A granulator's 38 kg motor stands on two of these bars, which slide on rails to tension the belts. Positions run fore and aft from the motor's axis.
- The motor's feet are 12 thick and span 224 over each bar, with 11 holes at ±95.25. Their soles must lie 60 above the rail.
- The rail is a channel of 4 mm sheet, with a flat 40 wide. Its 11 wide slots let bolts travel from -82 to -45 and from 18 to 55.
- The motor moves 17 forward and 20 back. It is drawn back from outside, through an 11 hole in the base's rear wall, 32 below the soles. That wall is 141 behind the axis.
- The belts pull forward. At pull-out the bar nearer the pulley takes about 3,200 N: 50.5 N m / 0.056 m, doubled for the slack side, times 1.77 for overhang.
- The machine shakes. 400 bars a year.

Soles and rail are 60 apart, so a flat bar of 60 x 25 stood on edge fills the height with no machining of its long faces. It is sawn to 224, the span of the motor's feet. Drawn fully back, it still ends 9 short of the rear wall.

Every fastener screws into the bar, since nuts could not be held between motor and rail. Two M10 threads on top take the foot bolts, and two below take the bolts that clamp it through the slots. With 25 of width, 7 bears on the rail on each side of a slot.

The rear end has an M10 thread, 25 deep, for a jack stud that carries the belts' pull: 3,200 N / 58 mm² = 55 MPa. At 32 below the top it passes just under the foot bolt's hole, which is drilled 26 deep.

S235 is ample for these stresses and taps well. Zinc plating protects faces that must slide, where paint would scrape off.

CAD program (OpenSCAD, mm):

```openscad
// Slide bar.

$fn = 96;

THREAD_D = 10;
PITCH = 1.5;
TAP_DRILL = 8.5;
DRILL_POINT = 0.3;  // length of a drill's cone, in diameters
MOTOR_HOLES_Y = [-95.25, 95.25];
SLIDE_BAR_W = 25;
SLIDE_BAR_H = 60;
SLIDE_BAR_L = 224;
JACK_DROP = 32;
RAIL_BOLT_Y = [-65, 35];
THREAD_L = 19;
JACK_THREAD_L = 25;
eps = 0.01;

// Tapped hole that runs down from the origin; the core is drilled three pitches deeper.
module blind_thread(depth) {
    core = TAP_DRILL / 2;
    floor_z = -depth - 3 * PITCH;
    rotate_extrude()
        polygon([
            [0, eps],
            [0, floor_z - DRILL_POINT * TAP_DRILL],
            [core, floor_z],
            [core, -depth],
            [THREAD_D / 2, -depth],
            [THREAD_D / 2, eps]
        ]);
}

difference() {
    translate([-SLIDE_BAR_W / 2, -SLIDE_BAR_L / 2, -SLIDE_BAR_H])
        cube([SLIDE_BAR_W, SLIDE_BAR_L, SLIDE_BAR_H]);

    // Motor holes, from the top
    for (y = MOTOR_HOLES_Y)
        translate([0, y, 0])
            blind_thread(THREAD_L);

    // Rail bolts, from below
    for (y = RAIL_BOLT_Y)
        translate([0, y, -SLIDE_BAR_H])
            rotate([180, 0, 0])
                blind_thread(THREAD_L);

    // Jack thread, from the rear
    translate([0, SLIDE_BAR_L / 2, -JACK_DROP])
        rotate([-90, 0, 0])
            blind_thread(JACK_THREAD_L);
}
```
